Please design the control box's floor, which ties the box to the chassis. Datum: the robot's middle, x across, y rearward, mm. Two rails, 40 wide, lie under it at x ±100, with M8 bolts at y ±315 and ±405; an arm post stands over each at y ±100, M8. Side stays: M5 at ±244, 240, heads flush. An 80 mm tube rises at 0, 0. The welded box stands on top: half-width 122 at y −627, 275 from −474 to 588, with 38 mm inward flanges along its sides from y −460 to 580 and M4 screws at x ±247, y −260, −40, 170, 500. Units, 7.6 kg, M4 from above: ±55, −375±107; ±75, 215±67; ±85, 460; and pairs along y (middle/pitch): x −180: −330/104, −160/114, 0/114, 200/174, 400/104; x 180: −330/114, −160/94, −20/66, 100/66, 215/84, 400/104; x 74: 0/50. Wet below. 50 a year.

A flat plate can do all of this, so it is laser-cut from 5052 and powder-coated against the wet. Thickness comes from the threads: the units are screwed from above with nothing behind, and 5 mm gives an M4 seven turns. The arm's posts only squeeze the plate onto the rails, so it never bends under the arm.

At the front the box's walls stand straight on the plate, so its edge follows them 1 mm inside. Further back the box has flanges, and the plate stops at a half-width of 258 mm, under them but still 11 mm outside their screws. The flanges end 6 mm short of the rear wall, though, and there a half-width of 258 mm would leave a hole of about 6 by 15 mm to the wet at each rear corner. So the plate's edge steps out to a half-width of 274 mm from y 570 to the rear, as it does at the front.

The welded box will not repeat to a tenth, so its M4 screws get 5.5 mm holes. The rail and post holes are 9 mm for M8. The two stay holes are countersunk because the box's flanges lie over them, and the tube passes through an 81 mm hole, so that the plate drops over it. That leaves a gap of 0.5 mm all round, open to the wet, so it is closed with a bead of silicone once the plate is down. The box is then set down on a bead of the same along its whole seam, laid about 4 mm thick in the corners, where its side walls end 2 mm above the plate. The silicone is a neutral-curing one, since the acetic kind attacks aluminium and electronics. Whoever lifts the box or the plate later has to cut the beads and lay new ones.

The part in OpenSCAD (millimetres):

```openscad
// Shelf: the control box's floor. The origin is on the ground under the robot's middle, with z up.

$fn = 96;
eps = 0.01;

CLEAR_M5 = 5.5;
CLEAR_M8 = 9;
FLAT_HEAD = 2.24;  // ISO 10642: head over thread
FLAT_SUNK = 0.25;  // how far the head lies below the face
WIDE_HOLE = 5.5;  // for an M4 that has to find its nut in a welded shell
FRAME_TOP = 338;
RISER_Y = 0;
RISER_D = 80;
RAIL_X = 100;
RAIL_H = 80;
RAIL_BOLTS_Y = [315, 405];
STAY_Y = 240;
STAY_TOP_X = 244;
SHELF_Z = FRAME_TOP + RAIL_H;
SHELF_T = 5;
BOX_LOW = SHELF_Z + SHELF_T;
BOX_HALF = 275;
BOX_REAR = 588;
NOSE_Y = -627;
NOSE_HALF = 122;
FOOT_SCREWS_X = 247;
FOOT_SCREWS_Y = [-260, -40, 170, 500];
SHELF_OUTLINE = [
    [NOSE_HALF - 1, NOSE_Y + 1],
    [BOX_HALF - 1, -474],
    [BOX_HALF - 1, -456],
    [258, -440],
    [258, 554],
    [BOX_HALF - 1, 570],
    [BOX_HALF - 1, BOX_REAR]
];  // wide where the box has no flanges
SHELF_R = 6;
POST_AT = RAIL_X;

// name, [length, width], positions
SHELF_UNITS = [
    ["Computer", [160, 200], [[0, -375]]],
    ["Arm controller", [200, 120], [[0, 215]]],
    ["Chassis controller", [70, 100], [[180, -330]]],
    ["Router", [70, 90], [[-180, -330]]],
    ["Converter 24 V", [74, 100], [[-180, -160]]],
    ["Converter 12 V", [74, 100], [[-180, 0]]],
    ["Braking resistor", [44, 160], [[-180, 200]]],
    ["Fuse block", [44, 80], [[180, -160]]],
    ["Contactor", [52, 52], [[180, -20], [180, 100]]],
    ["Branch fuse block", [56, 70], [[180, 215]]],
    ["Stop receiver", [70, 90], [[-180, 400]]],
    ["Release supply", [70, 90], [[180, 400]]],
    ["Battery connector", [48, 36], [[74, 0]]]
];
UNIT_FOOT = 14;
UNIT_SCREW_HOLE = 4;
DIN_Y = 460;
DIN_SCREWS = 170;

// An outline from its half at +x.
function mirrored(half) =
    concat(half, [for (i = [len(half) - 1 : -1 : 0]) [-half[i].x, half[i].y]]);

// The foot holes of a cased unit: four, or two on a narrow one.
function unit_holes(size) = [
    for (x = size.x < 80 ? [0] : [25 - size.x / 2, size.x / 2 - 25], side = [1, -1])
        [x, side * (size.y + UNIT_FOOT) / 2]
];

module countersunk(m, clear, depth) {
    mouth = FLAT_HEAD * m / 2 + FLAT_SUNK;
    rotate_extrude()
        polygon([
            [0, 0.5],
            [mouth + 0.5, 0.5],
            [clear / 2, clear / 2 - mouth],
            [clear / 2, -depth - eps],
            [0, -depth - eps]
        ]);
}

module outline() {
    offset(r = -SHELF_R)
        offset(r = 2 * SHELF_R)
            offset(delta = -SHELF_R)
                polygon(mirrored(SHELF_OUTLINE));
}

module holes() {
    for (a = [1, -1], b = [1, -1], y = concat(RAIL_BOLTS_Y, [POST_AT]))
        translate([a * RAIL_X, b * y])
            circle(d = CLEAR_M8);

    for (side = [1, -1], y = FOOT_SCREWS_Y)
        translate([side * FOOT_SCREWS_X, y])
            circle(d = WIDE_HOLE);

    translate([0, RISER_Y])
        circle(d = RISER_D + 1, $fn = 192);  // the gap round the riser is sealed once the shelf is down

    for (unit = SHELF_UNITS, at = unit[2], foot = unit_holes(unit[1]))
        translate(at + foot)
            circle(d = UNIT_SCREW_HOLE);

    for (side = [1, -1])
        translate([side * DIN_SCREWS / 2, DIN_Y])
            circle(d = UNIT_SCREW_HOLE);
}

module shelf() {
    difference() {
        translate([0, 0, SHELF_Z])
            linear_extrude(height = SHELF_T)
                difference() {
                    outline();
                    holes();
                }

        for (side = [1, -1])
            translate([side * STAY_TOP_X, STAY_Y, BOX_LOW])
                countersunk(5, CLEAR_M5, SHELF_T);
    }
}

shelf();
```
